The housing of a 225 g desk robot holds its controller and carries its moving column; 200 are needed a year. Datum: table level, centre of the housing, y to the rear. The board is 53.3 wide, 68.6 long and 1.6 mm thick. Its USB socket (12 by 11 high, at x -11.4) and jack (9 by 11, at x 19) face forward, its plugs rearward, and its fixing hole is at (-24.1, -17.6). A deck 7.2 mm thick, its top 30 mm up, is screwed down at (0, -30) and from the sides at y 29.5, where it is 54 mm wide; it brings 50 N down. Screws with 4.4 mm heads enter from below at (±5, 7.9), where the board has 5 mm holes for them. A battery lies over the right half of the opening, on the front wall, and is tied to it; a 2.4 mm lead is tied at the rear. With its mass centre 58 mm up and 14 mm off centre, the robot must stand on a 20-degree slope indoors.

The slope needs 14 + 58 × tan 20° = 35 mm of support all round. A box round the board is 60 by 72 mm and gives 30 mm at its sides, so three feet reach out to 77 mm, which gives about 42 mm. Each foot is 2.4 mm thick with an upright truss rib for stiffness.

It is a PLA print, floor down. The rear is open above a 5 mm sill, because the board slides in from there on side rails, under two lips, until its sockets stand in their windows. One boss takes its screw. The jack's window is 14 mm high, which leaves room for the battery's tie above the jack.

The deck rests on a front corbel and two small side seats. The corbel's underside slopes at 45 degrees and prints without support; the windows need it. A 1.4 mm block on each side wall doubles the material above the countersunk hole. Two 5 mm holes in the floor pass the column's screws, and a slot through the sill takes the lead's tie.

The part in build123d (millimetres):

```python
"""Case."""

from build123d import *

CLEAR = 0.2  # a side, where a print takes another part
LEAD_IN = 0.3
FLOOR = 2
CORNER = 0.6
DECK_SCREW = (1.4, 10, 2.7, 1.16)
BOARD_SCREW = (2.2, 6.5, 4.2, 1.83)
LINTEL_SCREW = (2.2, 9.5, 4.4, 1.1)
PILOT = {1.4: 1.1, 1.7: 1.35, 2: 1.6, 2.2: 1.75}
THROUGH = {1.4: 1.7, 1.7: 1.9, 2: 2.2, 2.2: 2.4, 2.5: 2.8}
TIP_ROOM = 0.6  # of a pilot hole, beyond its screw
FOOT_T = 5.2
FOOT_SCREW_PITCH = 10
CELL = 7.9
CASE_W, CASE_D, CASE_H, WALL = 60, 72, 30, 3
INNER_W = CASE_W - 2 * WALL
FRONT, INNER_FRONT = -CASE_D / 2, WALL - CASE_D / 2
SILL_H = 5  # of the open rear
USB_WINDOW, JACK_WINDOW = (-18.7, -4.7, 21.6), (13, 26, 23.6)  # left, right, top
WINDOW_SILL = 9.6
CREST_L, CREST_H = 10, 1.4  # a raised block on each side wall, beside the lintel, the deck's wide rear end
LEGS, LEG_R, LEG_W, LEG_T, RIB_T = 3, 77, 13, 2.4, 2.4
RIB_TOP = [(40, 19), (65, 12.5)]  # radius, height
RIB_NOSE = [(73, 8.2), (76.6, LEG_T)]
RIB_WINDOWS = [
    [(37, 16.6), (45.6, 15.6), (37, 5)],
    [(37.2, 2.6), (46.6, 14.4), (55.8, 2.6)],
    [(47.6, 15.1), (64.2, 10.8), (57.6, 2.8)],
    [(59.8, 2.6), (65.8, 10), (71.2, 7.6), (74.4, 2.6)],
]
RIB_FILLET = 0.7
CORBEL_W, CORBEL_D, CORBEL_H, CORBEL_PILOT = 7, 6, 4, 5.5
BOSS_D, LEDGE = 5, 2
RAIL_W, LIP_L = 1.2, 20  # the board slides in on rails and under two lips
LEAD_TIE_X, TIE_SLOT = 22, (3.2, 1.4)  # the lead is tied to the sill
DECK_T = FOOT_T + FLOOR
DECK_Z = CASE_H - DECK_T
LINTEL_Y, LINTEL_T = 29.5, 5
LINTEL_SEAT = 1.4  # on each side wall
DECK_SCREW_Y = INNER_FRONT + CORBEL_D / 2
FOOT_SCREW_AT = -CELL  # the column's screws, counted toward the front
ACCESS_D, ACCESS_AT = 5, [(side * FOOT_SCREW_PITCH / 2, -FOOT_SCREW_AT) for side in (-1, 1)]
PCB_T = 1.6
UNO_W = 53.34
UNO_HOLES = [(15.24, 50.8), (66.04, 35.56), (66.04, 7.62), (13.97, 2.54)]
UNO_SCREWED = UNO_HOLES[0]  # under the open top, left of the deck
BOARD_PILOT = BOARD_SCREW[1] - PCB_T + TIP_ROOM
UNO_Y, UNO_Z = INNER_FRONT + CLEAR, WINDOW_SILL + 2 * CLEAR - PCB_T
CORE_D = 1.2
BUNDLE = 2 * CORE_D  # the lead's four cores, two by two
ON = (Align.CENTER, Align.CENTER, Align.MIN)
UNDER = (Align.CENTER, Align.CENTER, Align.MAX)
FLIP = Rot(180, 0, 0)
UNO = Location((UNO_W / 2, UNO_Y, UNO_Z), (0, 0, 90))
LINTEL_HEADS = [Location((side * CASE_W / 2, LINTEL_Y, DECK_Z + DECK_T / 2), (0, side * 90, 0)) for side in (-1, 1)]


def spot(place, x, y, z=0):
    """Where a point of a placed piece lies."""
    return (place * Pos(x, y, z)).position


def make_leg():
    """A flat foot along +x with a truss rib on it."""
    with BuildPart() as leg:
        with BuildSketch():
            SlotCenterPoint((LEG_R / 2, 0), (LEG_R - LEG_W / 2, 0), LEG_W)
        extrude(amount=LEG_T)
        chamfer(leg.edges().group_by(Axis.Z)[-1], LEAD_IN)
        with BuildSketch(Plane.XZ):
            with BuildLine():
                Polyline(RIB_NOSE[1], (RIB_NOSE[1][0], 0), (0, 0), (0, RIB_TOP[0][1]), *RIB_TOP)
                ThreePointArc(RIB_TOP[1], *RIB_NOSE)
            make_face()
            for corners in RIB_WINDOWS:
                with BuildSketch(mode=Mode.PRIVATE) as window:
                    Polygon(*corners, align=None)
                    fillet(window.vertices(), RIB_FILLET)
                add(window.sketch, mode=Mode.SUBTRACT)
        extrude(amount=RIB_T / 2, both=True)
    return leg.part


leg = make_leg()
boss = spot(UNO, *UNO_SCREWED)
with BuildPart() as case:
    Box(CASE_W, CASE_D, CASE_H, align=ON)
    fillet(case.edges().filter_by(Axis.Z), CORNER)
    with PolarLocations(0, LEGS, start_angle=-90):
        add(leg)
    with Locations((0, 0, FLOOR)):
        Box(INNER_W, CASE_D - 2 * WALL, CASE_H, align=ON, mode=Mode.SUBTRACT)
    with Locations((0, CASE_D / 2, SILL_H)):
        Box(INNER_W, 4 * WALL, CASE_H, align=ON, mode=Mode.SUBTRACT)
    with Locations((0, LINTEL_Y + (LINTEL_T - CREST_L) / 2, CASE_H)):
        with GridLocations(CASE_W - WALL, 0, 2, 1):
            Box(WALL, CREST_L, CREST_H, align=ON)
    chamfer(case.edges().group_by(Axis.Z)[-1], LEAD_IN)
    # Access to the column's screws
    with Locations(*[Location(at) * FLIP for at in ACCESS_AT]):
        CounterSinkHole(ACCESS_D / 2, ACCESS_D / 2 + 2 * LEAD_IN, FLOOR, 90)
    # Windows for the USB socket and the barrel jack
    for left, right, top in (USB_WINDOW, JACK_WINDOW):
        with Locations(((left + right) / 2, FRONT + WALL / 2, WINDOW_SILL)):
            Box(right - left, WALL, top - WINDOW_SILL, align=ON, mode=Mode.SUBTRACT)
    # Rails, ledge, lips and boss for the board, which slides in from the rear
    with GridLocations(INNER_W - RAIL_W, 0, 2, 1):
        Box(RAIL_W, CASE_D, UNO_Z, align=ON)
    with Locations((0, INNER_FRONT + LEDGE / 2, 0)):
        Box(INNER_W, LEDGE, UNO_Z, align=ON)
    with BuildSketch(Plane.XZ.offset(FRONT)):
        with Locations((INNER_W / 2, UNO_Z + PCB_T + CLEAR)):
            Polygon((0, 0), (0, 2 * RAIL_W), (-RAIL_W, RAIL_W), align=None)
        mirror(about=Plane.YZ)
    extrude(amount=LIP_L)
    with Locations(boss):
        Cylinder(BOSS_D / 2, UNO_Z, align=UNDER)
        Hole(PILOT[BOARD_SCREW[0]] / 2, BOARD_PILOT)
    # Slot in the sill for the lead's tie
    with Locations((LEAD_TIE_X, (CASE_D - WALL) / 2, SILL_H - BUNDLE)):
        Box(TIE_SLOT[0], WALL + 2 * TIE_SLOT[1], TIE_SLOT[1], align=UNDER, mode=Mode.SUBTRACT)
    # Corbel and seats that carry the deck
    with BuildSketch(Plane.YZ):
        with Locations((INNER_FRONT, DECK_Z)):
            Polygon((0, 0), (0, -CORBEL_H - CORBEL_D), (CORBEL_D, -CORBEL_H), (CORBEL_D, 0), align=None)
    extrude(amount=CORBEL_W / 2, both=True)
    with Locations((0, DECK_SCREW_Y, DECK_Z)):
        Cylinder(PILOT[DECK_SCREW[0]] / 2, CORBEL_PILOT, align=UNDER, mode=Mode.SUBTRACT)
    with BuildSketch(Plane.XZ.offset(-LINTEL_Y)):
        with Locations((INNER_W / 2, DECK_Z)):
            Polygon((0, 0), (-LINTEL_SEAT, 0), (-LINTEL_SEAT, -2 * CLEAR), (0, -2 * CLEAR - LINTEL_SEAT), align=None)
        mirror(about=Plane.YZ)
    extrude(amount=LINTEL_T / 2, both=True)
    with Locations(*LINTEL_HEADS):
        CounterSinkHole(THROUGH[LINTEL_SCREW[0]] / 2, LINTEL_SCREW[2] / 2, WALL, 90)

result = case.part
```
